Two upright walls close the sides of the box round a timber grapple's rotator, and we need 300 a year. Measured from the rotator's axis and the top of the turning frame, the wall's outer face lies 135 mm out; it meets a lid at 159 mm height, a floor at 46 mm, a rear wall whose back is at 145 mm, and a front wall between 117 and 125 mm forward. A bearing ring turns below it, with its top at 44 mm. The wall needs an inspection opening onto the rotator's housing joint at 90 mm height, closed by a 228 × 92 mm cover, centred on the axis at 96 mm height. The cover's M6 screws sit at 82 mm forward and 42 mm rearward, both at 90 mm height, and at 97 mm rearward at 94 and 116 mm. Branches, mud and rain strike it.

The wall keeps branches out and carries no working load, so mild steel is enough. It is laser cut from 6 mm plate, which gives the M6 screws six turns of thread without weld nuts.

The lower edge is at 46 mm, 2 mm above the turning ring. The upper edge meets the lid at 159 mm, so the plate is 113 mm high. It is 280 mm long and runs 10 mm past the front wall's face, which leaves a corner for a fillet weld.

The 90 × 66 mm window spans heights of 62 to 128 mm, so the joint at 90 mm is in plain view. Its 12 mm corners leave no sharp notch. All holes go straight through, and the same plate serves left and right.

The model, in FreeCAD:

```python
"""Side wall, drawn lying flat: x runs rearward from the rotator's axis, y is the height above the turning frame's top, and z runs through the plate from one face."""

import FreeCAD as App
import Part
from FreeCAD import Vector

RING_H = 44
HEAD_TOP = 167
BOX_T = 6
BOX_FRONT = -135
BOX_REAR = 145
BOX_BOTTOM = RING_H + 2
LID_T = 8
LID_Z = HEAD_TOP - LID_T
SIDE_WINDOW = ((-20, 95), 90, 66)
SIDE_SCREWS = [(-82, 90), (42, 90), (97, 116), (97, 94)]


def panel(size, radius):
    at, width, height = size
    box = Part.makeBox(width, height, BOX_T, Vector(at[0] - width / 2, at[1] - height / 2, 0))
    upright = [e for e in box.Edges if e.BoundBox.ZLength > BOX_T / 2]
    return box.makeFillet(radius, upright)


def holes(points, d):
    return [Part.makeCylinder(d / 2, BOX_T, Vector(x, y, 0)) for x, y in points]


def wall(start, end):
    return Part.makeBox(end - start, LID_Z - BOX_BOTTOM, BOX_T, Vector(start, BOX_BOTTOM, 0))


part = wall(BOX_FRONT, BOX_REAR)
part = part.cut(panel(SIDE_WINDOW, 12))
part = part.cut(holes(SIDE_SCREWS, 6))

result = part
Part.show(result)
```
